Smoke leaves the food chamber of an outdoor charcoal smoker through a slot 490 mm wide and 97 high in a flat, upright end wall, and this part forms the upright sides of the box that leads it to the chimney. Measured from the middle of the slot's sill, the chimney's axis stands 95 out from the wall, with a tube 120 across; the box's floor is level with the sill and its top plate lies 100 above; and a 16 mm round bar of the pull handle enters through the front side, on a straight line from a point 145 out, 310 forward and 23 up to one 108 out, 148 forward and 68 up, and ends just past that, bringing up to 300 N. Inside there is greasy smoke at up to 160 °C and outside rain, and we need 120 a year.

The box must be wide at the slot and narrow round the chimney, so I taper it. One strip of 3 mm mild steel, 100 high, is laser cut and bent twice by 44°. It measures 666 mm along its middle; a square box of the same width and depth would take 884. At the end wall it is 518 clear inside, 14 beyond the slot on each side. The back stands 27 behind the chimney tube, which leaves room for the tube's weld on the top plate.

The inside bend radius is 4, more than the sheet's thickness. The handle's bar meets the front side 36° off square and rising, so its hole is a slot of 22.4 x 16.3, tilted by 26°. It lies on a flat stretch and is cut before bending. Stove paint covers the part.

The part in FreeCAD (millimetres):

```python
"""Collector wall.

The part's origin lies 1.1 out from the middle of the slot's sill; -X points out from the end wall, -Y forward and Z up.
The pull handle's points are measured from the smoker's origin, 750 inward from the end wall's face and 782 below the sill.
"""

import FreeCAD as App
import Part
from FreeCAD import Vector
import math

SHEET = 3
BEND_R = 4
WELD_FIT = 0.3  # play of a bar or spigot that is welded into a cut hole
LENGTH = 1500
END_X = LENGTH / 2
COLLECTOR_PATH, COLLECTOR_Z, COLLECTOR_HEIGHT = [(0, -260), (-182, -70), (-182, 70), (0, 260)], 782, 100
WING = (Vector(*COLLECTOR_PATH[1]) - Vector(*COLLECTOR_PATH[0])).normalize()  # along the front wall
COLLECTOR_X = -END_X - SHEET / 2 * WING.y
PULL_D = 16
PULL_ROOT = (-310, 805)
PULL_REACH = 145
PULL_WING = 155
PULL_RISE = 45


def wall_side(offset):
    """Sharp-cornered line of one face of the sheet, offset from the centre line."""
    (end_x, end_y), (bend_x, bend_y) = COLLECTOR_PATH[:2]
    mitre = offset * math.tan(math.atan2(-WING.x, WING.y) / 2)
    end = Vector(end_x + offset * WING.y, end_y - offset * WING.x, 0)
    bend = Vector(bend_x + offset, bend_y + mitre, 0)
    return [end, bend, Vector(bend.x, -bend.y, 0), Vector(end.x, -end.y, 0)]


def upright_edges(shape, x):
    """Vertical edges that stand at the given x."""
    return [
        e
        for e in shape.Edges
        if abs(e.CenterOfMass.x - x) < 1e-4 and abs(e.tangentAt(e.FirstParameter).z) > 0.999
    ]


def pull_path():
    """From the chamber's end round to the middle of its slot in the collector's wall."""
    y, z = PULL_ROOT
    slot = Vector(COLLECTOR_X, COLLECTOR_PATH[0][1], z + PULL_RISE) + WING * PULL_WING
    return [Vector(-END_X, y, z), Vector(-END_X - PULL_REACH, y, z), slot]


def pull_slot():
    """Length, width and slope of the slot that takes the slanting bar."""
    _, corner, slot = pull_path()
    way = (slot - corner).normalize()
    lean = math.asin(math.hypot(way.dot(WING), way.z))
    return (
        PULL_D / math.cos(lean) + SHEET * math.tan(lean) + WELD_FIT,
        PULL_D + WELD_FIT,
        math.degrees(math.atan2(way.z, way.dot(WING))),
    )


outline = wall_side(SHEET / 2) + wall_side(-SHEET / 2)[::-1]
wall = Part.Face(Part.makePolygon(outline + outline[:1])).extrude(Vector(0, 0, COLLECTOR_HEIGHT))
# inside of the bends, then outside
bend_x = COLLECTOR_PATH[1][0]
wall = wall.makeFillet(BEND_R, upright_edges(wall, bend_x + SHEET / 2))
wall = wall.makeFillet(BEND_R + SHEET, upright_edges(wall, bend_x - SHEET / 2))

slot_length, slot_width, slope = pull_slot()
r = slot_width / 2
c = slot_length / 2 - r
slot_wire = Part.Wire([
    Part.LineSegment(Vector(-c, -r, -SHEET), Vector(c, -r, -SHEET)).toShape(),
    Part.Arc(Vector(c, -r, -SHEET), Vector(c + r, 0, -SHEET), Vector(c, r, -SHEET)).toShape(),
    Part.LineSegment(Vector(c, r, -SHEET), Vector(-c, r, -SHEET)).toShape(),
    Part.Arc(Vector(-c, r, -SHEET), Vector(-c - r, 0, -SHEET), Vector(-c, -r, -SHEET)).toShape(),
])
slot = Part.Face(slot_wire).extrude(Vector(0, 0, 2 * SHEET))
up = Vector(0, 0, 1)
slot.Placement = App.Placement(
    pull_path()[-1] - Vector(COLLECTOR_X, 0, COLLECTOR_Z),
    App.Rotation(WING, up, WING.cross(up), "XYZ") * App.Rotation(up, slope),
)

result = wall.cut(slot)
Part.show(result)
```
